A robot's forearm is lifted by one axis and rolled about its own length by another. Design the piece in which the two meet; one a year.

Datum: the point where the level roll axis crosses the line of the lift axis. To one side, 17 mm away, is the lift shaft's flange, 38 mm across. It has a 12 mm spigot 3 long, and M4 threads 9 mm before and behind the axis, 11 above and below.

The rolling spindle is 12 mm thick and runs in two 6901 bearings (24 × 6). The forearm tube begins 32 mm in front. The roll servo's face lies 34 mm behind, with M3 threads 20 and 40 mm from the roll axis, away from the flange, 13 above and below. Its 28 mm horn and the spindle's head need 13.5 mm in front of that face.

Forearm and can bend the spindle with 5 N m; the lift can give 20.

Both bearings must be in line and square to the lift flange, so I cut everything from one block of 6061. Bought brackets would add joints just where the forearm's droop begins.

The block is 34 mm square. I put one bearing flush at the front and the other just ahead of the space that horn and spindle head need. Their centres are then 46.5 mm apart, and 5 N m loads each with about 108 N. An 18 mm bore between them clears the spindle. A 30 mm recess, 13.5 deep, takes the horn.

At the back a 6 mm web reaches out sideways to 44.8 mm and carries the servo. Its nearer screws are 20 mm out, so their heads just clear the block's side.

A 12 mm seat, 4 deep, centres the piece on the lift shaft. Four M4 screws pass right through the block, where a hex key reaches them from the free side. Four set-ups on the mill are fair for a single piece.

The part in FreeCAD (millimetres):

```python
"""Cradle."""

import FreeCAD as App
import Part
from FreeCAD import Vector

X = Vector(1, 0, 0)
Y = Vector(0, 1, 0)


def grid(us, vs):
    return [(u, v) for u in us for v in vs]


CLEAR = {3: 3.4, 4: 4.5, 5: 5.5, 6: 6.6, 8: 9}
LEAD_IN = 0.5
LIGHT_PRESS = 0.012
BEARINGS = {"6004": (20, 27, 42, 12), "6003": (17, 22.8, 35, 10), "6901": (12, 15.8, 24, 6),
            "628": (8, 13.1, 24, 8), "608": (8, 12.5, 22, 7)}
SERVO_TAIL = 44.75
HORN_D = 28
SERVO_FACE_HOLES = grid((20, 40), (-13, 13))
LIFT_HOLES = grid((-9, 9), (-11, 11))
CRADLE_W, CRADLE_FRONT, CRADLE_BACK, CRADLE_WEB, CRADLE_RECESS = 34, -32, 34, 6, 13.5


def holes(shape, d, starts, way, depth):
    for p in starts:
        shape = shape.cut(Part.makeCylinder(d / 2, depth, Vector(*p), way))
    return shape


def lead_in(shape, d, starts, way):
    for p in starts:
        shape = shape.cut(Part.makeCone(d / 2 + LEAD_IN, d / 2, LEAD_IN, Vector(*p), way))
    return shape


def seat(shape, d, starts, way, depth):
    shape = holes(shape, d, starts, way, depth)
    return lead_in(shape, d, starts, way)


half = CRADLE_W / 2
_, _, bore, width = BEARINGS["6901"]
web, floor = CRADLE_BACK - CRADLE_WEB, CRADLE_BACK - CRADLE_RECESS

plan = [(CRADLE_FRONT, half), (CRADLE_FRONT, -half), (web, -half), (web, -SERVO_TAIL),
        (CRADLE_BACK, -SERVO_TAIL), (CRADLE_BACK, half), (CRADLE_FRONT, half)]
outline = Part.makePolygon([Vector(x, y, -half) for x, y in plan])
cradle = Part.Face(outline).extrude(Vector(0, 0, CRADLE_W))
cradle = holes(cradle, 18, [(CRADLE_FRONT, 0, 0)], X, CRADLE_BACK - CRADLE_FRONT)
cradle = holes(cradle, HORN_D + 2, [(CRADLE_BACK, 0, 0)], -X, CRADLE_RECESS)
cradle = seat(cradle, bore - LIGHT_PRESS, [(CRADLE_FRONT, 0, 0)], X, width)
cradle = seat(cradle, bore - LIGHT_PRESS, [(floor, 0, 0)], -X, width)
cradle = holes(cradle, CLEAR[3], [(CRADLE_BACK, -u, v) for u, v in SERVO_FACE_HOLES], -X, CRADLE_WEB)
cradle = seat(cradle, 12, [(0, half, 0)], -Y, 4)
cradle = holes(cradle, CLEAR[4], [(x, half, z) for x, z in LIFT_HOLES], -Y, CRADLE_W)

result = cradle.removeSplitter()
Part.show(result)
```
